A rotating spindle comes up through the floor of a wafer cup. The gap round it has to be closed so that chips and dust do not fall into the drive below. That is this part's only job: the spindle has its own bearings and must never touch it.

The seat is a 14 mm H7 bore, 10 mm deep from the top face of an aluminium socket, with a 12 mm opening in its floor. The spindle is 9.96 mm across, turns at 360°/s and travels 30 mm up and down. At its lowest, a hub 18 mm across stops 4 mm above the socket's top face. Clean room, no lubricant. 60 a year.

Since it guides nothing, the bore can be generous: 11 mm leaves 0.5 mm all round the spindle. A close fit would rub as soon as the spindle sat slightly off centre, and would shed particles into the cup.

The price is that the gap is narrowed, not closed. Chips thicker than about 0.5 mm stay in the cup, but dust and finer chips still fall through, so that part of the job is missed. The hub covers the gap from above, so most of what falls in slides off the face round it, and a raised rim holds that back. At 10 mm long the bush would end flush with the socket and let it slide in. At 12 mm it stands 2 mm above the socket and still 2 mm clear of the hub. Dust in the air can get past any ring that stays clear of the spindle, so that need is still not fully met, and wiping down the drive below must go on the machine's service list. Whether wiping is enough, or a seal may touch the spindle after all, is for the lead engineer to decide.

Acetal suits the one accident that can happen. If the spindle does touch, it meets a slippery plastic that needs no grease and does not score the shaft.

The outside is 14.08 mm, so the bush presses into the 14 mm bore and needs no screw or glue. Squeezing closes the bore by about 0.08 mm, which the gap absorbs. It rests on the socket's floor, with 10 mm of its length in the bore and 2 mm above the top. Edges are chamfered 0.3 mm to start the press. It is turned from bar.

The part in CadQuery (millimetres):

```python
"""Bush."""

import cadquery as cq

SLEEVE_EDGE = 0.3
BUSH, BUSH_GRIP = (11, 14, 10), 0.08  # a dry guard with 0.5 of room round the spindle, which runs in its ball bearings alone
BUSH_RIM = 2  # it stands so far above its socket, to hold back what slides toward the gap


def sleeve(inside, outside, length):
    return (
        cq.Workplane("XY")
        .circle(outside / 2)
        .circle(inside / 2)
        .extrude(length)
        .edges("%CIRCLE")
        .chamfer(SLEEVE_EDGE)
    )


BUSH_SLEEVE = (BUSH[0], BUSH[1] + BUSH_GRIP, BUSH[2] + BUSH_RIM)

result = sleeve(*BUSH_SLEEVE)
```
